- Ties a sliding carriage to its toothed belt and signals its two working places.
- Datum: the carriage's left face x 0 (+x under the carriage), underside z 0, y along the travel.
- Carriage: M3 threads in the left face at y ±10, z 15.8.
- Belt: 2 mm pitch, 6 wide, middle at x 14.5, pitch line at z -2.6, teeth down, 0.7 high. It is endless, so it cannot be threaded through. Pull 28 N peak.
- Two fork light barriers in the line of travel: gap 5, centred at x -10.5; fork floor at z -7.5, fork top at z 0.5. Something must break the beam at y 0.
- Room: a trough from x 21; a bar below at z -10.5; a wall at x -18.5.
- Damp air, occasional splashes.
- 400 pieces a year.

Fifteen small tooth pockets, an overhanging flag and a hooked body would need several set-ups on a mill, and 400 a year does not pay for a mould. Printed nylon gives them in one piece.

A 3 mm plate lies on the carriage's side and takes two M3 screws. From it a block 28 long reaches under the carriage to x 18.5. Its belt slot is open on the right, so the closed belt slides in sideways. The slot is 0.83 high, with pockets 1.2 wide at 2 mm pitch. Thirteen full pockets share the pull: 28/13 = 2.2 N a tooth.

The flag is a blade 2 thick and 8 wide on an arm to the left. It has 1.5 mm on each side in the fork and 2.5 above its floor, and the arm passes 2.5 over the fork's top.

The model, in CadQuery:

```python
"""Belt clamp."""

import math
import cadquery as cq

CLEAR = {3: 3.4, 4: 4.5, 5: 5.5}
BAY_CENTRE = 362
CARRIER_Z = 76
CARRIER_W = 164
BELT_X = 294.5
BELT_Z = 67
BELT_W = 6
BELT_PITCH = 2
PULLEY_TEETH = 20
PULLEY_R, BELT_BACK, BELT_LAND, BELT_TOOTH = PULLEY_TEETH * BELT_PITCH / (2 * math.pi), 0.38, 0.25, 0.7
CLAMP_L, CLAMP_T, CLAMP_SCREW_Z, CLAMP_SCREW_PITCH, CLAMP_UNDER = 28, 3, 15.8, 20, 6.5
BARRIER_X = 269.5


def span(x0, x1, y0, y1, z0, z1):
    """A box between limits."""
    return cq.Workplane("XY", origin=(x0, y0, z0)).box(x1 - x0, y1 - y0, z1 - z0, centered=False)


origin = cq.Vector(BAY_CENTRE - CARRIER_W / 2, 0, CARRIER_Z)
belt, line, flag = BELT_X - origin.x, BELT_Z + PULLEY_R - origin.z, BARRIER_X - origin.x
start = belt - BELT_W / 2 - 0.3

teeth = (
    cq.Workplane("XY", origin=(start, 0, line - BELT_LAND - BELT_TOOTH - 0.1))
    .rarray(1, BELT_PITCH, 1, CLAMP_L // BELT_PITCH + 1)
    .box(10, 1.2, 1, centered=(False, True, False))
)
screws = (
    cq.Workplane("YZ")
    .pushPoints([(side * CLAMP_SCREW_PITCH / 2, CLAMP_SCREW_Z) for side in (-1, 1)])
    .circle(CLEAR[3] / 2)
    .extrude(8, both=True)
)

clamp = (
    span(-CLAMP_T, 0, -CLAMP_L / 2, CLAMP_L / 2, -CLAMP_UNDER, CLAMP_SCREW_Z + 4)
    .union(span(0, belt + BELT_W / 2 + 1, -CLAMP_L / 2, CLAMP_L / 2, -CLAMP_UNDER, 0))
    .union(span(flag - 1, 0, -4, 4, 3, 7))
    .union(span(flag - 1, flag + 1, -4, 4, -5, 7))
    .cut(span(start, start + 10, -CLAMP_L, CLAMP_L, line - BELT_LAND - 0.1, line + BELT_BACK + 0.1))
    .cut(teeth)
    .cut(screws)
)

result = clamp
```
